Between a guide robot's shoulders and its moving head there must be a neck that hides the drive and leaves no gap for a finger.

Heights are from the floor of a round well in the collar, on the neck's axis.
- Well: radius 65.5 mm. Three pilot holes for 2.9 mm screws lie on a radius of 37, the first at the front. Four M3 screw heads, 5.5 mm across and 3 high, stand on the floor at x ±48, y ±18.
- A 28 mm shaft turns in the middle.
- Head: it nods about an x axis at height 181. It is round about that axis, with a radius of 105 at the middle, narrowing to nothing at x ±93. It nods ±15 degrees and turns ±45. A slot in its underside, 92 mm long from front to rear and 32 wide, lets it nod past the shaft. Behind the slot lies a curved shutter, 30 wide, with its outer face at a radius of 99 about the nodding axis; it turns with the shaft but doesn't nod.
- It carries no load beyond a hand's touch. White, wiped clean, 120 a year.

Because the head turns and nods, only a round rim keeps an even gap. The sleeve is a body of revolution, 84 mm high. Its foot has a radius of 64, 1.5 mm inside the well, and it narrows to a rim 95 mm across. The rim stands 8 mm above the head's lowest point and cups it with about 2 mm all round while the head is level, too little for a finger.

At full nod that fails at the front or the rear: the end of the head's slot runs 27 mm out past the rim. The shutter closes the slot, but 6 mm below the head's surface and 8 mm from the rim, so a fingertip can lie there and be nipped as the head comes back. No rim of this size covers the slot, and one that did, about 70 mm in radius, would block the depth camera low in the head's front when the head nods down. The gap at full nod therefore stays, and its nip must be kept weak: the designer of the head's drive is asked to limit the nodding servo to 0.5 N m. That is over three times the 0.15 N m or so that holds up the front-heavy head. As the head comes back down from looking up, its weight adds to the servo's torque, which makes about 6 N at the slot's front edge ((0.5 + 0.15) / 0.105), the weight of some 0.6 kg; at the rear it is less. The limit asks nothing of the sleeve's shape.

The inside is wider than both the mouth and the floor's opening, so a mould's solid core could not come out. Printed in PA12 it is one piece without tooling, then painted white. The wall is 2.5 mm and the floor 3.

Three 3.3 mm holes take the screws. At a radius of 37 they lie inside the 90 mm mouth, so a driver reaches them straight down. Four 8 mm holes drop over the M3 heads, and a 46 mm opening clears the shaft.

The part in build123d (millimetres):

```python
"""Neck sleeve. z counts from the ground under the robot; the well's floor lies at z = 1230."""

import math
from functools import cache
from build123d import *

PRINTED = 2.5
NECK = [(64, 1230), (64, 1256), (62, 1270), (53, 1285), (47.5, 1299), (47.5, 1314)]
COLLAR_PILLARS = [(x, y) for x in (-48, 48) for y in (-18, 18)]
NECK_SCREW_R = 37
HIGH = (Align.CENTER, Align.CENTER, Align.MAX)


def circle_of(pcd, count, start=0):
    return [(pcd / 2 * math.cos(a), pcd / 2 * math.sin(a)) for a in (math.radians(start + 360 * k / count) for k in range(count))]


def ring(outer, inner, height, z=0):
    with BuildPart() as part:
        with BuildSketch(Plane.XY.offset(z)):
            Circle(outer / 2)
            Circle(inner / 2, mode=Mode.SUBTRACT)
        extrude(amount=height)
    return part.part


def bore(places, d, depth, both=False, mode=Mode.SUBTRACT):
    """Holes (or bosses) that go down each place's z axis."""
    with Locations(*places):
        Cylinder(d / 2, depth * (2 if both else 1), align=Align.CENTER if both else HIGH, mode=mode)


def on_level(points, z, turn=Rot()):
    return [Pos(x, y, z) * turn for x, y in points]


def moved_in(points, wall):
    """(radius, z) points, moved in by a wall's thickness."""
    near = [(points[max(k - 1, 0)], points[min(k + 1, len(points) - 1)]) for k in range(len(points))]
    return [(r - wall * math.hypot(1, (b[0] - a[0]) / (b[1] - a[1])), z) for (r, z), (a, b) in zip(points, near)]


def spun(points):
    with BuildPart() as part:
        with BuildSketch(Plane.XZ):
            with BuildLine():
                Spline(*points)
                Polyline(points[-1], (0, points[-1][1]), (0, points[0][1]), points[0])
            make_face()
        revolve(axis=Axis.Z)
    return part.part


@cache
def make_neck_sleeve():
    floor = NECK[0][1]
    with BuildPart() as part:
        add(spun(NECK))
        add(spun(moved_in(NECK, PRINTED)), mode=Mode.SUBTRACT)
        add(ring(2 * NECK[0][0] - 2, 46, 3, floor))
        bore(on_level(COLLAR_PILLARS, floor + 3), 8, 3)
        bore(on_level(circle_of(2 * NECK_SCREW_R, 3, -90), floor + 3), 3.3, 3)
    return part.part


result = make_neck_sleeve()
```
